This is the outward half of a walking aid's hip housing. It meets the other half at z = 0; x runs from the pivot up the neck. Four 2.9 mm tapping screws come from the other half at (13.5, ±24.5) and (52, ±18); the first two places also carry rubber rings, 6.5 mm in the bore, that stop the arm. The shell holds a 16 × 5 mm bearing on the pivot from z = 6, two guide plates 0.8 × 21 mm with inner faces at y = ±10.7 from x = 15 to 38, and a 25 mm nut from x = 82.5 to 90.5. The nut's upper edge is chamfered by 1.1 mm, a 20 mm nose runs on from it to x = 96, and toward each half its side has a hole at x = 85.7, 4.2 mm wide and 2.2 mm deep. The nut pushes up the neck with 370 N, shared by both halves, and must not turn. A 3 mm arm sweeps through the seam below x = 14, on either side. Its cams reach z = ±4.5 within 20 mm of the pivot, and push a follower that slides between the guide plates; the follower's cheeks reach z = ±8.15. A 20 mm spring lies along the neck, and a knob of 31 mm bore turns over it. The knob's screw has a 23 mm flange below the nut, which the shell must stop at x = 72 on its way down the neck. A sprung 3 mm ball reaches out through the neck at x = 93.6, on the +y side, and clicks in the knob. Expect -10 to 45 °C and 1 m drops; 10,000 a year.

Drops in the cold and a lasting spring load call for a tough plastic, and 10,000 a year pays for a mould: PC-ABS with 2.2 mm walls, parted at the seam, with draft on ribs and posts.

The nut's force decides the neck. It ends in a shoulder 6 mm thick with a square face, so that the nut bears all round, and a 1.2 mm fillet where shoulder meets wall. The contact ring of both halves, about 68 mm², sees 370 / 68 = 5.4 MPa. A peg enters the nut's side and keeps it from turning.

The bearing's seat is bored after moulding to 15.92 mm for a press fit, because a moulded bore wouldn't be true enough. Grooved posts hold the guide plates' ends and ribs back them. More ribs brace the posts that take the arm's blows. Screw spigots and a lip locate the other half. The slot leaves 0.6 mm beside the arm and is open on both sides, so one shell fits either hip.

CAD program (FreeCAD, mm):

```python
"""Outer shell."""

import math
import FreeCAD as App
import Part
from FreeCAD import Vector

DRAFT = 0.6
LEAN = 37  # the necks lean back
ARM_SET = 20  # the arm ahead of the hanging thigh
HIP_RANGE = (-35, 125)
PLATE_STAND = 18
POD_R, WALL = 37, 2.2
POD_ROWS = [(0, 37, 17, 2.6, 0), (10, 38, 17, 2.6, 0), (20, 38, 17, 2.6, 0.3), (33, 37, 17, 2.5, 1.2), (45, 35.5, 16.5, 2.4, 2.2), (53, 33, 16.5, 2.3, 2.6), (59, 28, 16, 2.1, 2.2),
            (64, 22, 16, 2, 1), (68, 17.5, 16, 2, 0), (74, 16, 15.5, 2, 0), (81, 15, 15, 2, 0), (96.5, 14.8, 14.8, 2, 0)]
HOLLOW_Y, HOLLOW_W = 18, 9  # where each hollow is deepest, and its half width
NECK_TOP = POD_ROWS[-1][0]
NECK_SHOULDER, NECK_BORE, NECK_FILLET = 6, 20.8, 1.2  # the ring that bears the spring's force, close to the wall
SLOT_W, SLOT_END = 4.2, 14.5
LIP_SPAN, LIP_H = (20, 66), 1.2
RIB_T, RIB_CLEAR, CROSS_RIBS, HUB_RIBS = 1.3, 5.2, (24, 33), (130, 180, 230)
SHOULDER_POST = (52, 18)
POST_SPIGOT = 6.5
POST_SEAT = 4.5
PILOT_FLOORS = (12, 10)
STOP_RADIUS, STOP_D, STOP_H = 28, 10.5, 6
BEARING_D = 16
BEARING_W = 5
HUB_L = 12
END_PLAY = 0.1
CAM_BASE = 14
ROLLER_D = 13
ROLLER_W = 10
FORK_W = 21
FORK_CHEEK = 3
FORK_CROWN = 7
FORK_T = 3
FORK_PLAY = 0.2
LINER_SPAN = (15, 38)
LINER_H = 21
LINER_T = 0.8
LINER_BACK, GUIDE_T, GUIDE_POST = FORK_W / 2 + FORK_PLAY + LINER_T, 1.6, 2.6  # a rib backs each liner, and two grooved posts hold its ends
PLASTIC_PRESS = 0.08
SPRING_D = 20
SPRING_FREE = 49.8
PRELOAD = 5.8
SEAT_T = 2
KNOB_TRAVEL, STOP_RIB = 4.5, 1.6  # each way from the middle level, until the flange meets the nut or the rib
NUT_D = 25
NUT_L = 8
PEG_HOLE = (4.2, 2.2)
PEG_AT = 3.2
LEAD_IN = 0.6  # on the nut, its pegs and the ribs behind the liners
DETENT_X = 93.6
DETENT_HOLE = 3.4
ROLLER_X = CAM_BASE + ROLLER_D / 2
SPRING_FOOT = ROLLER_X + FORK_CROWN + FORK_T
SPRING_TOP = SPRING_FOOT + SPRING_FREE - PRELOAD
SCREW_FOOT = SPRING_TOP + SEAT_T
NUT_FOOT = NECK_TOP - NECK_SHOULDER - NUT_L
SEAT_BORE, SEAT_FLOOR = BEARING_D - PLASTIC_PRESS, HUB_L / 2 + BEARING_W + END_PLAY  # bored after moulding
KNOB_BORE = 31


def sin(a):
    return math.sin(math.radians(a))


def cos(a):
    return math.cos(math.radians(a))


def tan(a):
    return math.tan(math.radians(a))


def polar(r, a):
    return Vector(r * cos(a), r * sin(a), 0)


def running(steps):
    """Running totals, from 0."""
    marks = [0]
    for step in steps:
        marks.append(marks[-1] + step)
    return marks


def pod_rows(wall):
    """Sections at even steps, wall inside the skin; the round end is the first row turned about the hip axis."""
    given = POD_ROWS[:-1] if wall else POD_ROWS

    def slope(k):
        a, b = given[max(k - 1, 0)], given[min(k + 1, len(given) - 1)]
        return (b[1] - a[1]) / (b[0] - a[0])

    rows = [(x, w - wall * math.hypot(1, slope(k) if k else 0), h - wall, n, dip) for k, (x, w, h, n, dip) in enumerate(given)]
    _, r, h, n, _ = rows[0]
    rows = [(-r * cos(a), r * sin(a), h * (1 - cos(a) ** n) ** (1 / n), n, 0) for a in (6, 12, 20, 30, 40, 52, 64, 77)] + rows
    steps = [math.hypot(b[0] - a[0], b[1] - a[1]) for a, b in zip(rows, rows[1:])]
    rates = [[(v - u) / step for u, v in zip(a, b)] for a, b, step in zip(rows, rows[1:], steps)]
    slopes = [rates[0], *([2 * p * q / (p + q) if p * q > 0 else 0 for p, q in zip(a, b)] for a, b in zip(rates, rates[1:])), rates[-1]]
    marks, out, count = running(steps), [], 36
    for i in range(count + 1):
        s = marks[-1] * i / count
        k = min(sum(mark <= s for mark in marks), len(steps)) - 1
        t, step = (s - marks[k]) / steps[k], steps[k]
        out.append([(1 + 2 * t) * (1 - t) ** 2 * a + t * (1 - t) ** 2 * step * p + t * t * (3 - 2 * t) * b + t * t * (t - 1) * step * q
                    for a, b, p, q in zip(rows[k], rows[k + 1], slopes[k], slopes[k + 1])])
    return out


def clamped_spline(points, start, end):
    """A cubic spline with given end derivatives, and one unit of parameter from point to point."""
    count = len(points)
    slopes = [start, *((b - a) * 0.5 for a, b in zip(points, points[2:])), end]
    for _ in range(40):  # settles to continuous curvature
        for k in range(1, count - 1):
            slopes[k] = ((points[k + 1] - points[k - 1]) * 3 - slopes[k - 1] - slopes[k + 1]) * 0.25
    inner = [points[k] * 2 + slopes[k] * (2 / 3) - points[k + 1] + slopes[k + 1] * (1 / 3) for k in range(1, count - 1)]
    poles = [points[0], points[0] + start * (1 / 3), *inner, points[-1] - end * (1 / 3), points[-1]]
    curve = Part.BSplineCurve()
    curve.buildFromPolesMultsKnots(poles, [4] + [1] * (count - 2) + [4], [float(k) for k in range(count)], False, 3)
    return curve.toShape()


def pod_section(x, w, h, n, dip, floor):
    """Half a rounded section on the seam; its sides lean in by the draft."""
    lean, turns = tan(1.5) * h, [k * 180 / 400 for k in range(401)]
    rise = [sin(t) ** (2 / n) if 0 < t < 180 else 0 for t in turns]
    fine = [Vector(x, (w - lean * r) * math.copysign(abs(cos(t)) ** (2 / n), cos(t)), floor + (h - floor) * r) for t, r in zip(turns, rise)]
    fine = [p - Vector(0, 0, dip * r * math.exp(-((abs(p.y) - HOLLOW_Y) / HOLLOW_W) ** 2)) for p, r in zip(fine, rise)]
    run = running((b - a).Length for a, b in zip(fine, fine[1:]))
    points = [fine[0]]
    for k in range(1, 12):
        s = run[-1] * k / 12
        i = sum(mark <= s for mark in run) - 1
        points.append(fine[i] + (fine[i + 1] - fine[i]) * ((s - run[i]) / (run[i + 1] - run[i])))
    points.append(fine[-1])
    start, end = [Vector(0, -lean, way * h).normalize() * (run[-1] / 12) for way in (1, -1)]
    return Part.Wire([clamped_spline(points, start, end), Part.LineSegment(fine[-1], fine[0]).toShape()])


def drafted(length, width, z0, z1, grow):
    """A block about the z axis, length by width at z0, whose sides move out by grow on the way to z1."""
    ends = []
    for z, g in ((z0, 0), (z1, grow)):
        x, y = length / 2 + g, width / 2 + g
        ends.append(Part.makePolygon([Vector(-x, -y, z), Vector(x, -y, z), Vector(x, y, z), Vector(-x, y, z), Vector(-x, -y, z)]))
    return Part.makeLoft(ends, True, True)


def between(x0, x1):
    """What lies between two stations of the pod, with draft on both end faces."""
    slab = drafted(x1 - x0, 3 * POD_R, 0, PLATE_STAND, -PLATE_STAND * tan(DRAFT))
    return slab.translated(Vector((x0 + x1) / 2, 0, 0))


def pod_body(wall=0):
    """Half of the pod's skin, or the room inside it."""
    body = Part.makeLoft([pod_section(*row, -0.5 * bool(wall)) for row in pod_rows(wall)], True, False, False, 8)
    if wall:
        return body
    beyond = Part.makeBox(20, 80, 80, Vector(0, -40, -40)).rotated(Vector(0, 0, 0), Vector(0, 1, 0), -DRAFT)
    return body.cut(beyond.translated(Vector(NECK_TOP - 0.06, 0, 0)))


def rim_band(outer, inner, span):
    """Two bands along the seam, between two depths from the skin."""
    curve = Part.BSplineCurve()
    curve.interpolate([Vector(x, w, 0) for x, w, *_ in pod_rows(0)])
    edge = curve.toShape()
    stations = [edge.getParameterByLength(edge.Length * u / 90) for u in range(1, 90)]
    stations = [u for u in stations if span[0] < edge.valueAt(u).x < span[1]]
    rails = [[edge.valueAt(u) + edge.tangentAt(u).cross(Vector(0, 0, 1)) * depth for u in stations] for depth in (outer, inner)]
    sides = []
    for rail in rails:
        side = Part.BSplineCurve()
        side.interpolate(rail)
        sides.append(side.toShape())
    ends = [Part.LineSegment(rails[0][k], rails[1][k]).toShape() for k in (0, -1)]
    band = Part.Face(Part.Wire([sides[0], ends[1], sides[1], ends[0]]))
    return [band, band.mirror(Vector(0, 0, 0), Vector(0, 1, 0))]


def stop_post():
    """Where the rubber stops stand, so that the arm's two edges meet them at the ends of its swing."""
    p = polar(STOP_RADIUS, 180 + LEAN - ARM_SET - HIP_RANGE[1] - math.degrees(math.asin(STOP_D / 2 / STOP_RADIUS)))
    return p.x, p.y


def posts():
    return [(x, way * y) for x, y in (stop_post(), SHOULDER_POST) for way in (1, -1)]


def stud(at, d, z0, z1, draft=DRAFT):
    """A drafted round, d across at z0, that grows toward z1 (or shrinks, with a negative draft)."""
    high = abs(z1 - z0)
    return Part.makeCone(d / 2, d / 2 + high * tan(draft), high, Vector(at[0], at[1], z0), Vector(0, 0, math.copysign(1, z1 - z0)))


def rib(a, b, z, t=RIB_T):
    """A drafted rib from a to b that hangs from the shell down to z."""
    a, b = Vector(*a), Vector(*b)
    way = b - a
    bar = drafted(way.Length, t, z, PLATE_STAND, (PLATE_STAND - z) * tan(DRAFT))
    return bar.rotated(Vector(0, 0, 0), Vector(0, 0, 1), math.degrees(math.atan2(way.y, way.x))).translated((a + b) * 0.5)


def lying(r, length):
    """A cylinder along the neck, from the hip axis."""
    return Part.makeCylinder(r, length).rotated(Vector(0, 0, 0), Vector(1, 1, 1), 120)


def nut_pocket(bore):
    """It ends in a fillet and a square face, so that the nut bears on the shoulder all round."""
    seat = NUT_FOOT + NUT_L
    pocket = lying(bore, seat)
    pocket = pocket.makeFillet(NECK_FILLET, [e for e in pocket.Edges if e.BoundBox.XMin > seat - 0.1])
    return pocket.common(between(NUT_FOOT - 0.3, NECK_TOP))


def liner_posts(way):
    """The posts at the ends of one liner, with the grooves that it slides into."""
    (first, last), lip = LINER_SPAN, LINER_BACK - LINER_T - 0.2
    groove = drafted(last - first + 0.3, 4, LINER_H / 2 + 0.15, 0.15, LINER_H / 2 * tan(4))
    groove.translate(Vector((first + last) / 2, way * (lip + 2), 0))
    return [rib((x, way * (lip - 1.5)), (x, way * (LINER_BACK + 1)), RIB_CLEAR + 0.3, GUIDE_POST).cut(groove) for x in (first - 0.2, last + 0.2)]


def shell_room():
    """The inside of a shell, with the ribs and bosses that stand in it."""
    guide, guide_span, bore = LINER_BACK + (LINER_H / 2 - RIB_CLEAR) * tan(DRAFT), (LINER_SPAN[0] - 1.8, LINER_SPAN[1] + 1.8), NUT_D / 2 + 0.15
    seat, stop = SEAT_BORE / 2, SCREW_FOOT - KNOB_TRAVEL - 0.12 - STOP_RIB / 2
    room = pod_body(WALL)
    room = room.fuse(lying(bore - 0.5, NECK_TOP).common(between(stop, NUT_FOOT + 1)))  # the flange's way
    room = room.fuse(nut_pocket(bore))

    boss = stud((0, 0), BEARING_D + 4, HUB_L / 2, PLATE_STAND, 1.5)  # bearing boss
    ribs = [rib((BEARING_D / 2, 0), (ROLLER_X + FORK_CROWN - 0.6, 0), ROLLER_W / 2 + FORK_CHEEK + 0.45)]  # keeps the follower central and its pin in
    for way in (1, -1):
        ribs.append(rib(*((x, way * (guide + GUIDE_T / 2)) for x in guide_span), RIB_CLEAR, GUIDE_T))  # backs the liner
        ribs += liner_posts(way)
        for x in CROSS_RIBS:
            ribs.append(rib((x, way * (guide + 1)), (x, way * 40), RIB_CLEAR + 0.5))
    for a in HUB_RIBS:
        ribs.append(rib(polar(BEARING_D / 2 + 1, a), polar(POD_R, a), 7))
    for x, y in posts():
        ribs.append(stud((x, y), POST_SPIGOT + 0.8, STOP_H / 2, PLATE_STAND))
        ribs.append(rib((x, y), (x, math.copysign(40, y)), STOP_H / 2 + 0.6))
    for x, y in posts()[:2]:  # these take the arm's blow on its stops
        ribs.append(rib((x, y), (CROSS_RIBS[0], y), STOP_H / 2 + 0.9))
    ribs.append(rib((stop, -POD_R), (stop, POD_R), -1, STOP_RIB))  # the screw's inner stop
    peg, tip = PEG_HOLE[0] / 2 - 0.15, NUT_D / 2 - PEG_HOLE[1] + 0.4  # it keeps the nut from turning
    ribs.append(turned((0, tip), (peg - LEAD_IN, tip), (peg, tip + LEAD_IN), (peg + 0.07, PLATE_STAND), (0, PLATE_STAND)).translated(Vector(NUT_FOOT + PEG_AT, 0, 0)))
    standing = boss
    for piece in ribs:
        standing = standing.fuse(piece)
    standing = standing.cut(turned((0, 0), (seat + 0.5, 0), (seat + 0.45, HUB_L / 2), (seat - 0.2, HUB_L / 2 + 1), (seat - 0.3, SEAT_FLOOR), (0, SEAT_FLOOR)))
    standing = standing.cut(stud((0, 0), BEARING_D - 1.5, 0, PLATE_STAND + 1, -1.5))
    room = room.cut(standing)

    # lead-in for the liners
    foot, high = RIB_CLEAR - 0.1, 2 * LEAD_IN + 0.3
    lead = drafted(guide_span[1] - guide_span[0] + 3, 2 * (guide + LEAD_IN), foot, foot + high, -high * tan(30))
    room = room.fuse(lead.translated(Vector(sum(guide_span) / 2, 0, 0)))
    return room.fuse(lying(SPRING_D / 2 + 0.5, NECK_TOP).common(between(stop - STOP_RIB, stop + STOP_RIB)))


def shell_openings():
    """The arm's slot, the nut's way through the neck's shoulder, and the detent's hole."""
    length, high = SLOT_END + POD_R + 8, SLOT_W / 2 + 1
    slot = drafted(length, 2 * POD_R + 12, -1, high - 1, -high * tan(5)).translated(Vector(SLOT_END - length / 2, 0, 0))
    neck = lying(NECK_BORE / 2, NUT_L + NECK_SHOULDER).translated(Vector(NUT_FOOT + 1, 0, 0))
    detent = Part.makeCylinder(DETENT_HOLE / 2, KNOB_BORE / 2).rotated(Vector(0, 0, 0), Vector(1, 0, 0), -90)
    return [slot, neck, detent.translated(Vector(DETENT_X, 0, 0))]


def outer_shell_spigots():
    """What reaches across the seam: the lip, and the four screw spigots that locate the shells."""
    lips = [band.translated(Vector(0, 0, 0.3)).extrude(Vector(0, 0, -LIP_H - 0.3)) for band in rim_band(WALL / 2 + 0.05, WALL - 0.2, LIP_SPAN)]
    return lips + [stud(at, POST_SPIGOT - 0.16, -POST_SEAT, STOP_H / 2 + 0.5, 1) for at in posts()]


def outer_shell_pilots():
    """For the shell screws; each is stepped at its mouth, which starts the screw and stiffens the core pin."""
    return [stud(at, 2.3, PILOT_FLOORS[k // 2], -POST_SEAT - 1).fuse(stud(at, 3, 2.5 - POST_SEAT, -POST_SEAT - 1)) for k, at in enumerate(posts())]


def turned(*outline):
    """A half section of (radius, z), revolved about z."""
    points = [Vector(r, 0, z) for r, z in outline]
    return Part.Face(Part.makePolygon(points + points[:1])).revolve(Vector(0, 0, 0), Vector(0, 0, 1), 360)


shell = pod_body().cut(shell_room())
for opening in shell_openings():
    shell = shell.cut(opening)
for spigot in outer_shell_spigots():
    shell = shell.fuse(spigot)
for pilot in outer_shell_pilots():
    shell = shell.cut(pilot)
shell = shell.cut(Part.makeCylinder(SEAT_BORE / 2, SEAT_FLOOR))

result = shell.removeSplitter()
Part.show(result)
```
